We need the mount for two wheel gearmotors that lie side by side in a crawler's sealed hull, 100 a year. It also steadies the bevel pinion on each shaft.

Measure from the motors' front face, the shafts' height and the plane midway between them.
- Motors: shafts 40 mm apart; pilot 26 x 1.5; four M3 threads on a 31 mm square.
- Pinion hubs: each runs in a 20 x 32 x 10 double-row bearing, 2 to 12 behind the face. At stall the teeth push 1.2 kN vertically, 18.5 behind it.
- Hull: ledge 26 below the shafts; M4 threads 27.5 behind, at ±6.5 and ±18; 4 mm dowels 35 behind, at ±14. The room is 80 wide, open above.
- Bevel wheels: axis 44 behind, 62 across, no nearer than 29 to the mid-plane; their 28 mm hubs reach in to 12.
- Circuit board: underside 22 above the shafts, M2.5 screws at ±32, 6 behind.

The pinion's push acts 11.5 mm behind its bearing's middle, which makes 1.2 kN x 11.5 mm = 14 N m. The plate must take that, so that the gearhead carries only torque.

I mill it from one aluminium block. The upright is 12 mm thick: 10 for the bearing and 2 for the motor's 1.5 mm pilot. Both bores are made in one holding, which keeps shaft and bearing in line. The bearing seats are 0.01 mm tight.

A foot runs back between the bevel wheels. It is 46 mm wide, which leaves 6 mm to each wheel, and 6 mm thick, so its top passes 6 mm under their hubs. Two reamed holes find the dowels, and four screws go in from above, the only open side. The upright is 79.8 mm wide and drops into the room with 0.1 mm a side. It stops 19 mm above the shafts; two small bosses rise the last 3 mm to the circuit board.

The model, in build123d:

```python
"""Motor plate.

x runs to the left from the plane midway between the shafts, y backward, the way the shafts point, and z up from
the shafts' height. The motors' front face is at y = 88, so take 88 off each y to get the brief's distance behind it."""

import math
from functools import cache
from typing import NamedTuple
from build123d import *

Y = Vector(0, 1, 0)
Z = Vector(0, 0, 1)
SIDES = (1, -1)  # left, right
PITCH = {2: 0.4, 2.5: 0.45, 3: 0.5, 4: 0.7, 5: 0.8, 6: 1.0, 8: 1.25}
CLEARANCE = {2: 2.4, 2.5: 2.9, 3: 3.4, 4: 4.5, 5: 5.5, 6: 6.6}
CAP_HEAD = {2: (3.8, 1.5), 2.5: (4.5, 2), 3: (5.5, 2.5), 4: (7, 3), 5: (8.5, 4), 6: (10, 5)}  # ISO 4762: head, key
SUNK_HEAD = 2.24  # ISO 10642: head over thread
LEAD_IN = 0.4
BEARING_GRIP = 0.01
DOWEL_GRIP = 0.02
DRILL_POINT = 140
CORNER_R = 8.5
LEDGE_Z = -26
B3804 = (20, 32, 10)
MOTOR_X = 20
MOTOR_Y = 88
MOTOR_SQUARE = 31
MOTOR_PILOT = (26, 1.5)
MOTOR_PLATE, PLATE_FOOT, PLATE_DOWEL = (79.8, 19, 12), (23, 128, 6), (4, 10)  # width, top, thickness; foot: half width, rear end, thickness
SADDLE_Y = 22
SHELF_Z = 22
DRIVE_BOARD_HOLE_X = 32


def corners(a, b):
    return [(i * a, j * b) for i in (1, -1) for j in (1, -1)]


def facing(at, out, toward=None):
    """The place at a point, with its z along out."""
    return Plane(at, x_dir=toward, z_dir=out).location


def level(z):
    return Plane.XY.offset(z)


def panel(x0, x1, y0, y1, radius=0.0):
    with BuildSketch() as sketch, Locations(((x0 + x1) / 2, (y0 + y1) / 2)):
        RectangleRounded(x1 - x0, y1 - y0, radius) if radius else Rectangle(x1 - x0, y1 - y0)
    return sketch.sketch


def figure(points, radius=0.0):
    """A polygon; a third number at a corner is its radius."""
    if sum(a[0] * b[1] - a[1] * b[0] for a, b in zip(points, [*points[1:], points[0]])) < 0:
        points = points[::-1]
    with BuildSketch() as sketch:
        Polygon(*[p[:2] for p in points], align=None)
        for p in points:
            if r := p[2] if len(p) > 2 else radius:
                fillet(sketch.vertices().sort_by_distance((*p[:2], 0))[0], r)
    return sketch.sketch


def section(*points):
    """Half of a round piece, from corners (diameter, z); a third number is that corner's chamfer."""
    outline = []
    for before, p, after in zip([points[-1], *points], points, [*points[1:], points[0]]):
        here = Vector(p[0] / 2, p[1])
        if len(p) > 2:
            outline += [here + (Vector(q[0] / 2, q[1]) - here).normalized() * p[2] for q in (before, after)]
        else:
            outline.append(here)
    return Plane.XZ * figure([(v.X, v.Y) for v in outline])


class Holes(NamedTuple):
    """Like holes: their mouths, the way out of them, and their sizes."""
    at: list
    out: Vector
    kind: str  # drilled, flat (-bottomed), fitted (reamed or bored), smooth (flat, with a fine wall for a seal), tapped, or only a chamfer
    d: float
    depth: float
    through: bool = False
    mouth: float = 0  # diameter of the countersink or lead-in
    seat: tuple = ()  # counterbore: diameter, depth
    pitch: float = 0
    taper: float = 45  # of the mouth, from the axis

    @property
    def mouth_depth(self):
        return (self.mouth - self.d) / 2 / math.tan(math.radians(self.taper))

    @property
    def core(self):
        return min(self.d, round((self.d - self.pitch) * 20) / 20)

    @property
    def drilled_to(self):
        return self.depth + (0 if self.through else 1.5 * self.pitch + 0.1 if self.kind == "tapped" else 0.6 * (self.kind == "fitted" and self.d < 8))


def tapped(at, out, m, length, through=False, pitch=0.0):
    """length: what the screw enters by, or the wall that the thread runs through."""
    pitch = pitch or PITCH[m]
    return Holes(at, out, "tapped", m, length + (0 if through else 1.5 * pitch + 0.05), through, pitch=pitch)


def passing(at, out, m, wall, seat=0.0, sunk=False):
    return Holes(at, out, "drilled", CLEARANCE[m], wall, True, SUNK_HEAD * m * sunk, (CAP_HEAD[m][0] + 0.5 + 0.5 * (m >= 4), seat) if seat else ())


def fitted(at, out, d, depth, through=False):
    return Holes(at, out, "fitted", d, depth, through, d + 2 * LEAD_IN)


def lead_in(at, out, d):
    """The chamfer at the far end of a through bore."""
    return Holes(at, out, "chamfer", d, 2 * LEAD_IN, True, d + 2 * LEAD_IN)


def drill(tables):
    """Takes these holes out of the piece that is being built."""
    for h in tables:
        wall = [(h.seat[0], 0), (h.seat[0], -h.seat[1]), (h.d, -h.seat[1])] if h.seat else [(h.mouth, 0), (h.d, -h.mouth_depth)] if h.mouth else [(h.d, 0)]
        wall.append((h.d, -h.depth))
        if h.kind == "tapped" and not h.through:
            wall.append((h.core, -h.depth))
        if h.drilled_to > h.depth:
            wall.append((h.core, -h.drilled_to))
        pointed = not h.through and (h.kind in ("drilled", "tapped") or h.drilled_to > h.depth)
        tip = h.drilled_to + pointed * h.core / 2 / math.tan(math.radians(DRILL_POINT / 2))
        tool = Solid.revolve(section((0, 0), *wall, (0, -tip)).face(), 360, Axis.Z)
        add([facing(p, h.out) * tool for p in h.at], mode=Mode.SUBTRACT)


def on_end(y, points):
    return [(x, y, z) for x, z in points]


def on_top(z, points):
    return [(x, y, z) for x, y in points]


PLATE_SCREWS, PLATE_DOWELS = [(s * x, 115.5) for s in SIDES for x in (6.5, 18)], [(s * 14, 123) for s in SIDES]
DRIVE_BOARD_SCREWS = [(s * DRIVE_BOARD_HOLE_X, y) for y in (SADDLE_Y, MOTOR_Y + MOTOR_PLATE[2] / 2) for s in SIDES]
MOTORS, PLATE_BACK, FOOT_Z = [(s * MOTOR_X, 0) for s in SIDES], MOTOR_Y + MOTOR_PLATE[2], LEDGE_Z + PLATE_FOOT[2]
MOTOR_SCREWS = [(x + u, v) for x, _ in MOTORS for u, v in corners(MOTOR_SQUARE / 2, MOTOR_SQUARE / 2)]
MOTOR_PLATE_HOLES = [passing(on_end(PLATE_BACK, MOTOR_SCREWS), Y, 3, MOTOR_PLATE[2]),
                     passing(on_top(FOOT_Z, PLATE_SCREWS), Z, 4, PLATE_FOOT[2]),
                     fitted(on_end(PLATE_BACK, MOTORS), Y, B3804[1] - BEARING_GRIP, B3804[2]),
                     Holes(on_end(PLATE_BACK - B3804[2], MOTORS), Y, "fitted", MOTOR_PILOT[0], MOTOR_PLATE[2] - B3804[2], True), lead_in(on_end(MOTOR_Y, MOTORS), -Y, MOTOR_PILOT[0]),
                     fitted(on_top(LEDGE_Z, PLATE_DOWELS), -Z, PLATE_DOWEL[0] + DOWEL_GRIP, PLATE_FOOT[2], True),
                     tapped(on_top(SHELF_Z, DRIVE_BOARD_SCREWS[2:]), Z, 2.5, 3.4)]


@cache
def make_motor_plate():
    """Each pinion runs in a bearing of its own here, so that the gearhead bears only torque."""
    half, (foot, end, _) = MOTOR_PLATE[0] / 2, PLATE_FOOT
    plan = [(half, MOTOR_Y, 0), (half, PLATE_BACK, 0), (foot, PLATE_BACK, CORNER_R), (foot, end, 3)]
    with BuildPart() as plate:
        extrude(level(LEDGE_Z) * figure(plan + [(-x, y, r) for x, y, r in plan[::-1]]), amount=PLATE_FOOT[2])
        extrude(level(FOOT_Z) * panel(-half, half, MOTOR_Y, PLATE_BACK), amount=MOTOR_PLATE[1] - FOOT_Z)
        with BuildSketch(level(SHELF_Z)), Locations(DRIVE_BOARD_SCREWS[2:]):
            Circle(3)
        extrude(amount=MOTOR_PLATE[1] - SHELF_Z)
        drill(MOTOR_PLATE_HOLES)
    return plate.part


result = make_motor_plate()
```
